The table of a paper stack unloader runs along a welded-steel beam on two profile rails. This part gives the lower rail a true seat on the beam's front.

- Beam: 180 mm square tube, outer corner radius 20 mm. The rail's centreline lies 20 mm above the underside, just where the flat face begins.
- Rail: 23 mm wide, 2,390 mm long, with 40 M6 screws at 60 mm, the first 25 mm from the end. The screws reach 12 mm beyond the rail's base.
- Three carriages, each 84 mm long, press the rail towards the beam with about 7.3 kN apiece.
- The seat must be straight after all work on the beam is finished.
- Paper dust, indoor use; 100 a year.

Half of the rail lies over the beam's rounded corner, so it can't sit on the tube itself. A continuous bar bridges the curve.

Its section is 35 × 14 mm. It reaches 19 mm above the rail's centreline, onto the flat face, and 16 mm below it, past the rail's 11.5 mm half-width. If half a carriage's load acts 6 mm out on the unsupported ledge, bending is 3,650 × 6 / (84 × 14² / 6) = 8 MPa.

The 14 mm thickness also takes the screws' full 12 mm reach, two diameters of thread. All 40 holes go right through.

Flat S235 bar comes close to this section and is simply sawn to 2,390 mm. It is welded on first; the seat is then faced and tapped, so that weld distortion is cut away before the rail goes on.

The part in OpenSCAD (millimetres):

```openscad
// Lower rail pad, lying on its back: y = 0 is the rail's centreline, +y points up the beam, and z = 0 is the beam's front.

$fn = 96;
eps = 0.01;

PAD_T = 14;
TABLE_RAIL_L = 2390;
TABLE_RAIL_HOLES = 40;
TABLE_RAIL_PITCH = 60;
LOWER_PAD = [-16, 19];
THREAD = 6;

function centred(pitch, count) =
    [for (k = [0 : count - 1]) (k - (count - 1) / 2) * pitch];

module slab(x0, x1, y0, y1, z0, z1) {
    translate([x0, y0, z0])
        cube([x1 - x0, y1 - y0, z1 - z0]);
}

// A thread right through.
module tap(m, t) {
    translate([0, 0, -eps])
        cylinder(d = m, h = t + 2 * eps);
}

difference() {
    slab(-TABLE_RAIL_L / 2, TABLE_RAIL_L / 2, LOWER_PAD[0], LOWER_PAD[1], 0, PAD_T);
    for (x = centred(TABLE_RAIL_PITCH, TABLE_RAIL_HOLES))
        translate([x, 0, 0])
            tap(THREAD, PAD_T);
}
```
